Juice from a perforated basket collects in this loose pot, which also passes the pressing force, 3 kN and at worst 4.5 kN, from the basket's feet to a flat steel base. The basket is 181.2 mm across its wall and 191.2 mm across its rim, whose underside stands 128.2 mm above the pot's floor, and the juice needs a gap of at least 4 mm all round when the basket is centred; a 9 mm outlet tube with a 15 mm flange joins the wall, its axis 18 mm above the pot's underside. The user slides the pot out between two posts 230 mm apart and rinses it after each use, fruit acid included, and 10,000 are made a year.

Acid and rinsing point to stainless steel 304, and a deep-drawn pot has no seam to leak. The sheet is 0.8 mm. The blank is about twice the pot's diameter, so it is drawn in two stages.

A 191 mm bore leaves 4.9 mm round the basket. The pot is 129 mm high, which brings its rim level with the underside of the basket's, so the basket's rim stays above it and can be gripped.

The inside floor radius is 7.5 mm, over nine thicknesses, which the draw needs. It ends 8.3 mm above the underside, while the outlet's flange starts at 10.5 mm, so the flange lies on straight wall. The outlet hole is 9.4 mm, an easy fit for the tube before welding.

The rim is curled outward through 310 degrees to hide the cut edge. It measures 204 mm across and passes the posts with 13 mm a side. The pot is polished.

The part in FreeCAD (millimetres):

```python
"""Pot."""

import math

import FreeCAD as App
import Part
from FreeCAD import Vector

SEAT_PLAY = 0.4  # round each piece that is welded in
POT_D, POT_H, POT_FLOOR_R, POT_RIM_R = 191, 129, 7.5, 2.5
POT_WALL = 0.8
CURL = 310  # degrees; the cut edge of each rim is tucked in against the wall
SPOUT_D = 9
SPOUT_Z = 18


def on_arc(centre, radius, angle):
    """The point of a circle at an angle in degrees."""
    a = math.radians(angle)
    return centre + Vector(radius * math.cos(a), 0, radius * math.sin(a))


def vessel(bore, height, wall, floor_r, rim_r):
    """A drawn cup whose rim is curled outward and under."""
    r, roll = bore / 2, rim_r + wall
    centre = Vector(r + roll, 0, height - roll)
    corner = Vector(r - floor_r, 0, wall + floor_r)

    floor_in = Vector(0, 0, wall)
    floor_in_end = Vector(corner.x, 0, wall)
    wall_in = Vector(r, 0, corner.z)
    wall_in_top = Vector(r, 0, centre.z)
    curl_out_end = on_arc(centre, roll, 180 - CURL)
    curl_in_end = on_arc(centre, rim_r, 180 - CURL)
    wall_out_top = Vector(r + wall, 0, centre.z)
    wall_out = Vector(r + wall, 0, corner.z)
    floor_out_end = Vector(corner.x, 0, 0)
    floor_out = Vector(0, 0, 0)

    edges = [
        Part.LineSegment(floor_in, floor_in_end),
        Part.Arc(floor_in_end, on_arc(corner, floor_r, -45), wall_in),
        Part.LineSegment(wall_in, wall_in_top),
        Part.Arc(wall_in_top, on_arc(centre, roll, 180 - CURL / 2), curl_out_end),
        Part.LineSegment(curl_out_end, curl_in_end),
        Part.Arc(curl_in_end, on_arc(centre, rim_r, 180 - CURL / 2), wall_out_top),
        Part.LineSegment(wall_out_top, wall_out),
        Part.Arc(wall_out, on_arc(corner, floor_r + wall, -45), floor_out_end),
        Part.LineSegment(floor_out_end, floor_out),
        Part.LineSegment(floor_out, floor_in),
    ]
    profile = Part.Face(Part.Wire([e.toShape() for e in edges]))
    return profile.revolve(Vector(0, 0, 0), Vector(0, 0, 1), 360)


cup = vessel(POT_D, POT_H, POT_WALL, POT_FLOOR_R, POT_RIM_R)
spout_hole = Part.makeCylinder(
    (SPOUT_D + SEAT_PLAY) / 2, POT_D, Vector(0, 0, SPOUT_Z), Vector(0, -1, 0)
)
pot = cup.cut(spout_hole)

result = pot
Part.show(result)
```
